This housing carries the output bearings of a small planetary gearbox and bolts it to a machine. Positions run from the mounting face toward the motor, in mm.

- Machine: bore 70 H7, four M6 on an 85 circle from 45°, tightened from the gearbox side.
- Two taper bearings: outer rings 47 across, their facing ends at 6 and 15.
- Output seal: 47 across, 7 wide, from −17.5.
- Carrier: 55 across, from 31 rearward.
- Ring gear: 64.00 across, from 35 to 50.5, held against 9.2 Nm.
- Next housing: joint at 46, four M5 on a 75 circle from 0°, a 3 mm dowel on the same circle at 45°, and a 1.5 mm O-ring round the ring gear.
- Load: 3200 N across the shaft at −37.5.
- Temperature: up to 80 °C.
- Room: 50 from the axis to each side.
- Quantity: 2,000 a year.

The bearings and ring gear must share one axis and stay tight when warm. I use heat-treated 42CrMo4 bar. An aluminium body would outgrow the ring by 64 × 60 × 11×10⁻⁶ = 0.042 mm, most of its 0.06 mm press fit.

The body is turned, and both bearing seats and the ring seat are ground in one holding. A rib from 6 to 15 stops the two outer rings. The ring seat is 63.94 mm, and a 68.2 mm recess at the joint holds the O-ring.

The flange is 7 mm thick and 82 mm square. Four flat scallops, 35 mm from the axis, make room for bolt heads, washers and a spanner from the side. They end at 29, just before the bore widens to 57 mm for the carrier, so 11.5 mm of wall remains over the bearing seat. A 3 mm radius blends flange and body between the scallops. At the bolts the scallops leave a sharp corner, which the steel bears easily: the worst bolt pulls with 3200 × 37.5 / 85 = 1,410 N, 7.5 mm from the corner, and over 20 mm of width that bends the flange with 65 MPa. The outside is painted, except the pilot, the mounting face and the joint face: the pilot may have only 0.01 mm of play in its bore, which paint would fill.

The part in CadQuery (millimetres):

```python
"""Gear housing."""

import math
import cadquery as cq

slip = 0.02  # play of a ground, reamed or slit fit
tight = 0.03  # interference of a press fit
snug = 0.02  # interference under a taper bearing's cone or round a dowel
body_d = 85
gear_len = 46
clearance = {3: 3.4, 4: 4.5, 5: 5.5, 6: 6.6}
tap_drill = {3: 2.5, 4: 3.3, 5: 4.2}
dowel_d = 3
dowel_depth = 4.5
cord_depth = 1.2


def polar(r, angle):
    return (r * math.cos(math.radians(angle)), r * math.sin(math.radians(angle)))


def circle_of(count, r, start=0):
    return [polar(r, start + 360 * k / count) for k in range(count)]


cheek_z = 36
ring_d = 64
ring_x = cheek_z - 1
ring_tight = 0.06
nose_d, nose_z, pilot_d, pilot_z = 65, -18, 70, -5  # pilot 70 g6
flange_side, flange_d, flange_t, flange_pcd = 82, 98, 7, 85  # four M6 on PCD 85
waist_d, waist_end, waist_blend = 81, 25, 3
scallop_floor, scallop_w, scallop_end, scallop_r = 35, 52, 29, 10  # open at both sides: hexagon bolts M6x16, or nuts on studs, with washers and a ring spanner
taper_d = 47
taper_w = 15
rib_d, rib_z = 42, (6, 15)  # the bearings' load centres lie 32 apart
carrier_room_d, gear_cord_d = 57, 68.2
input_pcd, input_thread = 75, 10
input_dowel = polar(input_pcd / 2, 45)
gear_outside = [(nose_d, nose_z, 0.8), (nose_d, pilot_z), (pilot_d - slip, pilot_z, 0.5), (pilot_d - slip, 0), (flange_d, 0, 0.4), (flange_d, flange_t, 0.4), (waist_d, flange_t),
                (body_d, waist_end), (body_d, gear_len, 0.3)]
cup_seat_d = taper_d - tight
ring_seat_d = ring_d - ring_tight
seat_z = rib_z[1] + taper_w
gear_inside = [(cup_seat_d, nose_z, 0.6), (cup_seat_d, rib_z[0]), (rib_d, rib_z[0]), (rib_d, rib_z[1]), (cup_seat_d, rib_z[1]), (cup_seat_d, seat_z, 0.6), (carrier_room_d, seat_z),
               (carrier_room_d, ring_x), (ring_seat_d, ring_x), (ring_seat_d, gear_len - cord_depth, 0.3), (gear_cord_d, gear_len - cord_depth), (gear_cord_d, gear_len)]


def outlines(outside, inside):
    """The outer and the inner line of a turned piece as (diameter, z), with their chamfers cut."""
    ring = [*outside, *inside[::-1]]
    cut = []
    for k, (d, z, *size) in enumerate(ring):
        ends = [(d, z)]
        if size:
            ways = [cq.Vector((other[0] - d) / 2, other[1] - z).normalized() * size[0] for other in (ring[k - 1], ring[(k + 1) % len(ring)])]
            ends = [(d + 2 * way.x, z + way.y) for way in ways]
        cut.append(ends)
    return [p for ends in cut[:len(outside)] for p in ends], [p for ends in cut[len(outside):] for p in ends][::-1]


def drilled(d, full, top, way, thread=0, thread_depth=0):
    """The half section of a blind hole from z = top that runs along way (1 or -1), with its drill point and thread."""
    line = [(thread, 0), (thread, thread_depth), (d, thread_depth)] if thread else [(d, 0)]
    line += [(d, full), (0, full + d / 2 * math.tan(math.radians(20))), (0, 0)]
    return cq.Workplane("XZ").polyline([(a / 2, top + way * b) for a, b in line]).close()


def tapped_hole(size, depth, top, way, full=0):
    half = drilled(tap_drill[size], full or depth + size / 2, top, way, size, depth)
    return half.revolve(360, (0, 0, 0), (0, 1, 0))


def dowel_hole(top, way, d=dowel_d - snug):
    return drilled(d, dowel_depth + 0.6, top, way).revolve(360, (0, 0, 0), (0, 1, 0))


outer, inner = outlines(gear_outside, gear_inside)
housing = (
    cq.Workplane("XZ")
    .polyline([(d / 2, z) for d, z in [*outer, *inner[::-1]]])
    .close()
    .revolve(360, (0, 0, 0), (0, 1, 0))
    .edges("%CIRCLE")
    .filter(lambda e: abs(e.radius() - waist_d / 2) < 0.01)
    .fillet(waist_blend)
)

# the flange's four sides
sides = cq.Workplane("XY").circle(flange_d).rect(flange_side, flange_side).extrude(flange_t + waist_blend)
housing = housing.cut(sides)

# room for the mounting bolts' heads
scallop = (
    cq.Workplane("XY")
    .box(flange_d / 2 - scallop_floor, scallop_w, scallop_end - flange_t, centered=(False, True, False))
    .edges("|X and >Z")
    .fillet(scallop_r)
    .translate((scallop_floor, 0, flange_t))
)
for angle in range(45, 360, 90):
    housing = housing.cut(scallop.rotate((0, 0, 0), (0, 0, 1), angle))

bolt_holes = cq.Workplane("XY").polarArray(flange_pcd / 2, 45, 360, 4).circle(clearance[6] / 2).extrude(flange_t)
housing = housing.cut(bolt_holes)

for x, y in circle_of(4, input_pcd / 2):
    housing = housing.cut(tapped_hole(5, input_thread, gear_len, -1).translate((x, y, 0)))
housing = housing.cut(dowel_hole(gear_len, -1).translate((*input_dowel, 0)))

result = housing
```
